- Last gear of a micro servo; it turns the horn and the position sensor together.
- Datum: own axis, z up from the wheel's lower face.
- Driven by a 7-tooth pinion, module 0.4, 20°, profile shift +0.35, 6.0 mm away, z -0.35 to 4.0.
- Close below: the second gear's end, round the sensor shaft, at z -0.12, which this gear's hub keeps down; the third gear's wheel at z -0.35.
- Sensor shaft from below: 1.1 mm, tip at z 3.0, with a flat above z 0.55 that leaves 0.9 mm and faces the pinion at mid-travel. No play allowed.
- Cover: 5.1 mm bore from z 4.85 to 6.0, whose lower face takes a pull on the horn. Room round the wheel: radius 4.95 mm.
- Stops in the cover: faces 70° each side of the pinion, outside radius 3.25, z 4.25 to 4.85. The roof over that track is at z 5.1. Travel 95° each way.
- Horn: 21-tooth, 4.8 mm spline, above z 6.3, with a 2 mm thread-forming screw.
- 0.147 N·m at stall, 0.05 N·m lasting, up to 50 °C.
- 200,000 a year.

6.0 mm between axes at module 0.4 makes 30 teeth in all, so this wheel has 23. At stall its teeth carry 147 / 4.6 = 32 N, spread over a 4.0 mm face.

Wheel, journal and spline are one acetal moulding, with all three in the same tool half so that they run true. Acetal also slides well in the cover's bore.

The 5.0 mm journal has 0.1 mm of play. A 6.2 mm shoulder stops 0.12 mm under the roof. The stop lug is 30° wide and stands opposite the pinion, over teeth that never mesh.

The seat for the sensor's shaft is 3.0 mm deep and its floor ends the press. Two ribs bear on the flat and take out play. The horn screw's hole, 1.6 mm wide and 4.3 mm deep, leaves 1.1 mm of solid above that seat.

A ring-shaped hollow 2.2 mm deep under the wheel thins the section. Three sunk gates feed it evenly.

The part in CadQuery (millimetres):

```python
"""Output gear. Last wheel, stop lug, journal and horn spline in one."""

import math
import cadquery as cq

ROOF = 1.15
DRAFT = 0.5
INNER_R = 0.3
TOWER_Z = 27.5
TIP_Z = 29.9
DECK_Z = 16.6
LEAD_IN = 0.3
CEILING_Z = TOWER_Z - ROOF
PRESSURE_ANGLE = 20
STAGE_4 = dict(module=0.4, wheel=23, shift=0.35, tips=(0.95, 0.9), backlash=0.04)
ROOT_CLEARANCE, ROOT_ROUND = 0.15, 0.78  # in modules: under the mate's tip, and the depth of the round root
OUTPUT_FLOAT = 0.12
DECK_GAP = 0.25
WHEEL_GAP = 0.35
PRESS, CRUSH = 0.01, 0.09  # interference on diameter of a light fit, and of crush ribs; on the flat it is half
FIRST_FACE, SECOND_FACE, THIRD_FACE, OUTPUT_FACE = 0.8, 0.9, 1.9, 4.0
FIRST_Z = DECK_Z + DECK_GAP
SECOND_Z = FIRST_Z + FIRST_FACE + WHEEL_GAP
THIRD_Z = SECOND_Z + SECOND_FACE + WHEEL_GAP
OUTPUT_Z = THIRD_Z + THIRD_FACE + WHEEL_GAP
GATE_R = 3.3  # three pin gates under the wheel
WELL_D, WELL_H = 1.0, 0.2  # which are sunk
JOURNAL_D, JOURNAL_PROUD = 5.0, 0.3  # a plain band between the tower and the spline
THRUST_D = 6.2
SPLINE_D, SPLINE_ROOT_D, SPLINE_TEETH = 4.8, 4.5, 21  # 21-tooth 4.8 mm micro horn spline
HORN_HOLE_D, HORN_HOLE_DEPTH = 1.6, 4.3  # for the horn's 2 mm thread-forming screw
LUG_ANGLE = 30
LUG_R = 3.25
LUG_TRACK = 0.25
HUB_D, RIM_BORE, CORED_DEPTH = 3.1, 5.2, 2.2  # coring under the output wheel
SEAT_DEPTH, SEAT_ROUND = 3.0, 0.8  # the seat on the sensor shaft: its floor stops the press, and its mouth is round ahead of the flat
POT_SHAFT_D = 1.1
POT_FLAT = 0.9
SLOPE = math.tan(math.radians(DRAFT))


def polar(radius, degrees):
    return radius * math.cos(math.radians(degrees)), radius * math.sin(math.radians(degrees))


def sector(z, inner, outer, middle, angle):
    """A piece of a ring at height z, angle wide about the direction middle."""
    start, end = middle - angle / 2, middle + angle / 2
    return (
        cq.Workplane("XY", origin=(0, 0, z))
        .moveTo(*polar(inner, start))
        .threePointArc(polar(inner, middle), polar(inner, end))
        .lineTo(*polar(outer, end))
        .threePointArc(polar(outer, middle), polar(outer, start))
        .close()
    )


def gear_sizes(stage):
    """Teeth, profile shift, root radius and tip radius of a stage's wheel."""
    teeth, shift = stage["wheel"], -stage["shift"]
    mate, addendum = stage["tips"]
    return teeth, shift, stage["module"] * (teeth / 2 + shift - mate - ROOT_CLEARANCE), stage["module"] * (teeth / 2 + shift + addendum)


def gear_plan(stage):
    """Involute teeth with round roots. The wheel turns a gap towards +X."""
    teeth, shift, root, tip = gear_sizes(stage)
    module, alpha, pitch = stage["module"], math.radians(PRESSURE_ANGLE), 360 / teeth
    base = module * teeth / 2 * math.cos(alpha)

    def half_tooth(radius):
        roll = math.acos(min(base / radius, 1))
        at_pitch = (math.pi / 2 + 2 * shift * math.tan(alpha) - stage["backlash"] / module / 2) / teeth
        return math.degrees(at_pitch + math.tan(alpha) - alpha - math.tan(roll) + roll)

    foot = root + ROOT_ROUND * module
    radii = [foot + (tip - foot) * (k / 6) ** 1.5 for k in range(7)]
    lean = math.degrees(math.acos(base / foot)) - half_tooth(foot)  # of the flank at its foot
    plan = cq.Workplane("XY")
    for k in range(teeth):
        middle = pitch * (k + 0.5)
        rising = [polar(r, middle - half_tooth(r)) for r in radii]
        falling = [polar(r, middle + half_tooth(r)) for r in reversed(radii)]
        plan = (
            plan.spline(rising)
            .threePointArc(polar(tip, middle), falling[0])
            .spline(falling)
            .spline(
                [falling[-1], polar(root, middle + pitch / 2), polar(foot, middle + pitch - half_tooth(foot))],
                tangents=[polar(-1, middle - lean), polar(1, middle + pitch + lean)],
            )
        )
    return plan.close()


shoulder, journal, tip = CEILING_Z - OUTPUT_FLOAT - OUTPUT_Z, TOWER_Z + JOURNAL_PROUD - OUTPUT_Z, TIP_Z - OUTPUT_Z
outside, rib_r = gear_sizes(STAGE_4)[-1], 0.15

# Spline
flank, step = (SPLINE_D + SPLINE_ROOT_D) / 4, 180 / SPLINE_TEETH
spline = cq.Workplane("XY", origin=(0, 0, journal)).moveTo(*polar(flank, -0.5 * step))
for k in range(2 * SPLINE_TEETH):
    crest = (SPLINE_ROOT_D if k % 2 else SPLINE_D) / 2
    spline = spline.threePointArc(polar(crest, k * step), polar(flank, (k + 0.5) * step))
spline = spline.close().extrude(tip - journal)
lead_in = (
    cq.Workplane("XZ")
    .polyline([
        (SPLINE_D / 2 - LEAD_IN, tip),
        (SPLINE_D / 2 + LEAD_IN, tip - 2 * LEAD_IN),
        (SPLINE_D / 2 + LEAD_IN, tip),
    ])
    .close()
    .revolve(360, (0, 0, 0), (0, 1, 0))
)
spline = spline.cut(lead_in)

# Journal, thrust shoulder and wheel
gear = (
    spline
    .union(cq.Workplane("XY").circle(JOURNAL_D / 2).extrude(journal))
    .union(cq.Workplane("XY").circle(THRUST_D / 2).extrude(shoulder))
    .union(gear_plan(STAGE_4).extrude(OUTPUT_FACE))
)

# Stop lug, on the teeth that never mesh
gear = (
    gear
    .union(sector(0, JOURNAL_D / 2, outside + 0.02, 180, LUG_ANGLE).extrude(shoulder - 0.1))
    .union(sector(shoulder - 0.1, LUG_R, outside + 0.02, 180, LUG_ANGLE).extrude(LUG_TRACK))
)

# Coring, the seat on the potentiometer's flat, and the horn screw's hole
coring = (
    cq.Workplane("XZ")
    .polyline([
        (HUB_D / 2, 0),
        (RIM_BORE / 2, 0),
        (RIM_BORE / 2 - CORED_DEPTH * SLOPE, CORED_DEPTH),
        (HUB_D / 2 + CORED_DEPTH * SLOPE, CORED_DEPTH),
    ])
    .close()
    .revolve(360, (0, 0, 0), (0, 1, 0))
    .edges(">Z")
    .fillet(INNER_R)
)

# Three shallow wells under the wheel, which hide the stubs of its gates
well = cq.Solid.makeCone(WELL_D / 2, WELL_D / 2 - WELL_H / 2, WELL_H)
gate_wells = cq.Workplane("XY").polarArray(GATE_R, 180, 360, 3).eachpoint(lambda loc: well.moved(loc))

beyond_flat = (
    cq.Workplane("XY")
    .box(POT_SHAFT_D, POT_SHAFT_D, SEAT_DEPTH, centered=(False, True, False))
    .translate((POT_FLAT - (POT_SHAFT_D + PRESS) / 2, 0, 0))
)
ribs = (  # two ribs on the flat keep the feedback free of play
    cq.Workplane("XY")
    .pushPoints([(POT_FLAT - (POT_SHAFT_D + CRUSH) / 2 + rib_r, side * 2 * rib_r) for side in (-1, 1)])
    .circle(rib_r)
    .extrude(SEAT_DEPTH)
)
seat = cq.Workplane("XY").circle((POT_SHAFT_D - PRESS) / 2).extrude(SEAT_DEPTH).cut(beyond_flat).cut(ribs)
mouth = (
    cq.Workplane("XZ")
    .polyline([
        (0, 0),
        ((POT_SHAFT_D + LEAD_IN) / 2, 0),
        ((POT_SHAFT_D - PRESS) / 2, (LEAD_IN + PRESS) / 2),
        ((POT_SHAFT_D - PRESS) / 2, SEAT_ROUND),
        (POT_SHAFT_D / 2 - LEAD_IN, SEAT_ROUND + LEAD_IN),
        (0, SEAT_ROUND + LEAD_IN),
    ])
    .close()
    .revolve(360, (0, 0, 0), (0, 1, 0))
)
horn_hole = cq.Solid.makeCone(
    HORN_HOLE_D / 2 - HORN_HOLE_DEPTH * SLOPE, HORN_HOLE_D / 2, HORN_HOLE_DEPTH, cq.Vector(0, 0, tip - HORN_HOLE_DEPTH)
)

result = gear.cut(coring).cut(gate_wells).cut(seat).cut(mouth).cut(horn_hole)
```
